Design the driven shaft and gear of a hydraulic gear pump. It takes 126 N m from the host at up to 3,000 rpm and turns a second gear beside it.

Along the shaft, from the mounting face, rearward positive:

- Host coupling: SAE B spline, 13 teeth, 16/32 pitch, 30 degrees; shaft end at -41
- Shaft seal for 25 mm: 2.75 to 9.75, fitted over the spline end
- Bushes, 25 bore: 21.5 to 51.5 and 97.7 to 127.7
- Thrust plates, bored 26 with a 1.5 chamfer: their faces leave 33 to 33.2 for the gear, centred at 74.6
- Mating gear: 13 teeth, module 3, 20 degrees, shift 0.62, at 42 centres
- Housing bore round the gear: 48

Oil pressure and tooth force push the gear sideways with up to 34 kN, shared by the bushes. Everything behind the seal runs in mineral oil. Our shop can't shave or grind teeth. Quantity: 10,000 a year.

Sideways load governs. Half of 34 kN acts 21.6 mm from the gear face and bends the 24.96 mm journal to 240 N/mm², before the corner adds its share. So gear and journals are one piece of 20MnCr5, with a ground R2 fillet at each gear face that fits inside the plates' chamfer.

The blank is turned from bar between centre holes. Teeth and spline are hobbed, and a second light cut finishes the gear flanks, since they can't be shaved. Carburising to 60 HRC resists wear and leaves a tough core. Journals, gear faces and the gear's outside diameter are ground afterwards, all as plain cylindrical work; some hardening distortion stays on the flanks.

Tips are 47.9 mm, which leaves 0.05 mm to the bore. Behind the spline, a waist 18 mm in diameter and 10 long gives the hob room to run out. It is the thinnest section that carries the whole torque, at 110 N/mm². A cone from 22.5 mm up to the journal leads the seal's lip on.

The part in build123d (millimetres):

```python
"""Drive gear."""

import math
from build123d import *

MODULE, TEETH, PRESSURE_ANGLE, SHIFT, BACKLASH = 3, 13, 20, 0.62, 0.12
CHAMBER_D = 48
GEAR_W = 33
ROOT_FILLET = 0.7
TIP_PLAY = 0.05  # full pressure takes it up on the inlet side, where the tips bed in as the pump is run in and flushed
END_PLAY = 0.2
JOURNAL_PLAY = 0.04
TIP_D = CHAMBER_D - 2 * TIP_PLAY
SPLINE_MODULE, SPLINE_TEETH, SPLINE_ANGLE, SPLINE_D, SPLINE_ROOT_D = 25.4 / 16, 13, 30, 21.8, 18.5
SPLINE_PLAY = 0.05  # off the teeth's thickness, for the side fit of ANSI B92.1
SHAFT_END_Z = -41
SPLINE_Z, WAIST_Z, SHOULDER_Z = -17.5, -15, -5  # the waist is 10 long, so that the hob's rim passes over the shoulder
WAIST_D, WAIST_FILLET, SPLINE_CHAMFER, END_CHAMFER = 18, 1.5, 2, 1
LEAD_D, LEAD_L = 22.5, 3  # lead-in for the lip of the shaft seal, DIN 3760
CENTRE_D, CENTRE_DRILL, CENTRE_DEPTH = 8, 3, 9  # 60 degree centre holes
JOURNAL_FILLET = 2  # ground in one with journal and gear face
BUSH_BORE = 25
BUSH_L = 30
BUSH_SUNK = 0.5
JOURNAL_D = BUSH_BORE - JOURNAL_PLAY
PLATE_T = 6
JOINT_Z = 56
SPIGOT_H = 4
MOUTH_Z = JOINT_Z - SPIGOT_H
FLOOR_Z = MOUTH_Z + GEAR_W + 2 * PLATE_T + END_PLAY
MID_Z = (MOUTH_Z + FLOOR_Z) / 2
GEAR_Z = (MID_Z - GEAR_W / 2, MID_Z + GEAR_W / 2)
BUSH_Z = (MOUTH_Z - BUSH_SUNK - BUSH_L, FLOOR_Z + BUSH_SUNK)
JOURNAL_Z = (BUSH_Z[0], BUSH_Z[1] + BUSH_L)


def tan(degrees):
    return math.tan(math.radians(degrees))


def toothed(module, teeth, angle, thickness, root_d, tip_d, root_fillet=0):
    """Involute teeth of that thickness on the pitch circle, with a gap on +X."""
    base = module * teeth / 2 * math.cos(math.radians(angle))
    involute = lambda r: math.sqrt((r / base) ** 2 - 1) - math.acos(base / r)
    start = max(base, root_d / 2)
    radii = [start + (tip_d / 2 - start) * (k / 8) ** 2 for k in range(9)]
    turns = [thickness / (module * teeth) + involute(module * teeth / 2) - involute(r) for r in radii]
    flank = [(r * math.cos(t), r * math.sin(t)) for r, t in zip(radii, turns)]
    with BuildSketch(mode=Mode.PRIVATE) as tooth:
        with BuildLine():
            Line((0, 0), flank[0])
            Spline(flank)
            Line(flank[-1], (tip_d / 2 + 1, 0))
            mirror(about=Plane.XZ)
        make_face()
    with BuildSketch(mode=Mode.PRIVATE) as wheel:
        Circle(root_d / 2)
        with PolarLocations(0, teeth, 180 / teeth):
            add(tooth.sketch)
        if root_fillet:
            fillet(wheel.vertices().filter_by(lambda v: math.hypot(v.X, v.Y) < root_d / 2 + 0.01), root_fillet)
    return wheel.sketch


def gear_shaft(nose):
    """A gear in one piece with its journals; nose is the outline (r, z) of the shaft's front end."""
    r, (front, rear), end = JOURNAL_D / 2, GEAR_Z, JOURNAL_Z[1]
    thickness = MODULE * (math.pi / 2 + 2 * SHIFT * tan(PRESSURE_ANGLE)) - BACKLASH
    with BuildPart(mode=Mode.PRIVATE) as shaft:
        with BuildSketch(Plane.XZ) as section:
            Polygon((0, nose[0][1]), *nose, (r, front), (TIP_D / 2, front), (TIP_D / 2, rear), (r, rear),
                    (r, end - END_CHAMFER), (r - END_CHAMFER, end), (0, end), align=None)
            fillet([section.vertices().sort_by_distance((r, z))[0] for z in GEAR_Z], JOURNAL_FILLET)
            cone = (CENTRE_D - CENTRE_DRILL) / 2 / tan(30)
            hole = [(0, 0), (CENTRE_D / 2, 0), (CENTRE_DRILL / 2, cone), (CENTRE_DRILL / 2, CENTRE_DEPTH - CENTRE_DRILL / 2 / tan(59)), (0, CENTRE_DEPTH)]
            Polygon(*[(x, nose[0][1] + s) for x, s in hole], align=None, mode=Mode.SUBTRACT)
            Polygon(*[(x, end - s) for x, s in hole[::-1]], align=None, mode=Mode.SUBTRACT)
        revolve(axis=Axis.Z)
        with BuildSketch(Plane.XY.offset(front)):
            Circle(TIP_D)
            add(toothed(MODULE, TEETH, PRESSURE_ANGLE, thickness, MODULE * (TEETH - 2.5 + 2 * SHIFT), TIP_D + 0.5, ROOT_FILLET), mode=Mode.SUBTRACT)
        extrude(amount=GEAR_W, mode=Mode.SUBTRACT)
    return shaft.part


nose = [(WAIST_D / 2, SHAFT_END_Z), (SPLINE_D / 2, SHAFT_END_Z + SPLINE_CHAMFER), (SPLINE_D / 2, SPLINE_Z), (WAIST_D / 2, WAIST_Z),
        (WAIST_D / 2, SHOULDER_Z), (LEAD_D / 2, SHOULDER_Z), (JOURNAL_D / 2, SHOULDER_Z + LEAD_L)]
with BuildPart() as gear:
    add(gear_shaft(nose))
    shoulder = gear.edges().filter_by(GeomType.CIRCLE).filter_by_position(Axis.Z, SHOULDER_Z - 0.1, SHOULDER_Z + 0.1)
    fillet(shoulder.sort_by(SortBy.RADIUS)[0], WAIST_FILLET)
    with BuildSketch(Plane.XY.offset(SHAFT_END_Z)):
        Circle(SPLINE_D)
        add(toothed(SPLINE_MODULE, SPLINE_TEETH, SPLINE_ANGLE, SPLINE_MODULE * math.pi / 2 - SPLINE_PLAY, SPLINE_ROOT_D, SPLINE_D + 0.5), mode=Mode.SUBTRACT)
    extrude(amount=WAIST_Z - SHAFT_END_Z, mode=Mode.SUBTRACT)

result = gear.part
```
